Users set plates, reservoirs and tip trays on this part, which then slides under a 96-channel head. Datum: z = 0 on the carrier's floor below; y = 0 in the middle of the nests.
- Four places in a row, 147 mm apart, for ware with a 127.76 x 85.48 mm base. The base stands at z = 36 and may shift less than 1 mm.
- Trays have a tub of 121.5 x 79.5 mm that hangs 32.5 mm below that level.
- The carrier has a hollow of 600 x 130 mm around y = -4. Its rim, 614 x 142 mm outside, ends at z = 11.8. Screws can come up through the 6 mm floor.
- Four 4 mm pins at y = -46, one at the middle of each place, rise 3.5 mm from the floor and set the part from front to back.
- Tip loading presses 800 N on one place.
- Spilt ware must not wet the rails and motor underneath. Surfaces are wiped with 70% ethanol.

Quantity: 150 a year.

Spills decide the form: each nest has a closed well under it, milled into one solid piece of 6061-T6, so there is no joint to leak. A well of 122.5 x 80.5 x 33 mm holds about 320 ml and leaves 0.5 mm round a tray's tub. Its 6 mm corners let a stout cutter reach the bottom.

The nests are 128.5 x 86.2 mm and 3 mm deep, which gives the ware 0.7 mm of play. A 0.8 mm chamfer leads it in. The ledge left round the well carries about 2.5 mm of the ware's edge. Tip loading puts 800 N on roughly 1,060 mm² there, under 1 MPa.

The wells lie in a 592 x 88 mm foot that stands on the carrier's floor, so the force goes straight down. The foot's front edge touches the pins. Six blind M4 threads sit between the wells and beyond the outer ones, where none can open into a well.

The outside slopes down to the rim and is powder coated; the seats stay bare.

The model, in build123d:

```python
"""Deck top. Its z = 0 is the underside of the rim, 12 mm above the carrier's floor; names that end in _Z are heights above the bench."""

from collections import namedtuple
from build123d import *

PLATE = 12
DOWEL_FIT = 3.99
BED_Z = 63
NEST_PITCH, NEST, NEST_DEPTH, NEST_LEAD, NEST_R = 147, (128.5, 86.2), 3, 0.8, 1.5  # SBS nest
NEST_XS = [(i - 1.5) * NEST_PITCH for i in range(4)]
WELL = (122.5, 80.5)
WELL_R = 6
WELL_FLOOR = 3
PAN_FLOOR = 6
DECK = (616, 144)
DECK_Y = -4
DECK_R = 22
DECK_FLAT, DECK_FLAT_R = (596, 108), 12  # the top, inside its slopes
DECK_SEAM_Z = 106
DECK_TOP_Z = 133
DECK_BAND = 4
DECK_RAIL_Y = 38
Guide = namedtuple("Guide", "w h over block_w block_l across along deep length")
DECK_GUIDE = Guide(12, 8, 13, 27, 45.4, 20, 20, 3.5, 586)
BED_TOP_Z = BED_Z + PLATE
DECK_ROOF_Z = BED_TOP_Z + DECK_GUIDE.over
DECK_BAY = (DECK_GUIDE.length + 6, 114)
PAN_Z = DECK_ROOF_Z + PAN_FLOOR
SPIGOT = (DECK_BAY[0], 2 * DECK_RAIL_Y + DECK_GUIDE.w)  # under the deck's top, round the wells
DOWN = (0, 0, -1)
ON = (Align.CENTER, Align.CENTER, Align.MIN)
CUT = Mode.SUBTRACT


def grid(w, h, at=(0, 0)):
    return [(at[0] + i * w / 2, at[1] + j * h / 2) for i in (-1, 1) for j in (-1, 1)]


def both(x, others):
    return [(s * x, v) for s in (-1, 1) for v in others]


def facing(way, point):
    return Plane(point, z_dir=way).location


def level(z):
    return Location((0, 0, z))


Row = namedtuple("Row", "d length grip seats")
THREAD_PITCH = {3: 0.5, 4: 0.7, 5: 0.8, 6: 1}
CLEARANCE = {2.9: 3.4, 3: 3.4, 3.5: 3.9, 4: 4.5, 4.8: 5.3, 5: 5.5, 6: 6.6}
COUNTERBORE = {3: 6.5, 4: 8, 5: 10}


def row_z(d, length, grip, way, z, points):
    return Row(d, length, grip, [facing(way, (x, y, z)) for x, y in points])


DECK_SCREWS = row_z(4, 16, PAN_FLOOR, DOWN, DECK_ROOF_Z, both(NEST_PITCH, [-18]) + grid(578, 36))


def holes(places, d, top, bottom):
    """Cuts a round hole at each place, between two heights on its axis."""
    with Locations(*places), Locations((0, 0, bottom)):
        Cylinder(d / 2, top - bottom, align=ON, mode=CUT)


def screw_holes(at, clear=(), sunk=(), tapped=(), blind=(), studs=(), pins=()):
    """Cuts the holes for rows of screws into the piece that stands at this place."""
    def seats(row):
        return [at.inverse() * seat for seat in row.seats]
    for row in (*clear, *sunk):
        holes(seats(row), CLEARANCE[row.d], 0, -row.grip)
    for row in sunk:
        holes(seats(row), COUNTERBORE[row.d], row.d + 2, 0)
    for row in studs:
        holes(seats(row), row.d + 0.05, 0, -row.grip)
    for row in pins:
        holes(seats(row), DOWEL_FIT, 0, -row.length - 1)
        holes(seats(row), row.d - 0.2, 0, -row.length - 2)
    for row in tapped:
        holes(seats(row), row.d, -row.grip, -row.grip - PLATE)
    for row in blind:
        pitch = THREAD_PITCH[row.d]
        holes(seats(row), row.d, -row.grip, -row.length - 2 * pitch)
        holes(seats(row), row.d - pitch, -row.grip, -row.length - 5 * pitch)


def rounded(w, h, r, places=((0, 0),)):
    with BuildSketch() as sketch, Locations(*places):
        RectangleRounded(w, h, r)
    return sketch.sketch


def pad(sketch, start, end, plane=Plane.XY, mode=Mode.ADD, taper=0):
    """Extrudes a sketch between two offsets of a plane."""
    with BuildSketch(plane.offset(start)) as placed:
        add(sketch)
    extrude(placed.sketch, end - start, taper=taper, mode=mode)


def nests(size, r):
    return rounded(*size, r, [(x, 0) for x in NEST_XS])


height = DECK_TOP_Z - DECK_SEAM_Z
with BuildPart() as part:
    pad(rounded(*DECK, DECK_R, [(0, DECK_Y)]), 0, DECK_BAND)
    with BuildSketch(Plane.XY.offset(DECK_BAND)), Locations((0, DECK_Y)):
        RectangleRounded(*DECK, DECK_R)
    with BuildSketch(Plane.XY.offset(height)):
        RectangleRounded(*DECK_FLAT, DECK_FLAT_R)
    loft(ruled=True)
    pad(rounded(*SPIGOT, WELL_R), 0, PAN_Z - DECK_SEAM_Z)
    pad(nests(NEST, NEST_R), height - NEST_DEPTH, height, mode=CUT)
    chamfer([e for wire in part.faces().sort_by(Axis.Z)[-1].inner_wires() for e in wire.edges()], NEST_LEAD)
    pad(nests(WELL, WELL_R), PAN_Z + WELL_FLOOR - DECK_SEAM_Z, height, mode=CUT)
    screw_holes(level(DECK_SEAM_Z), blind=[DECK_SCREWS])

result = part.part
```
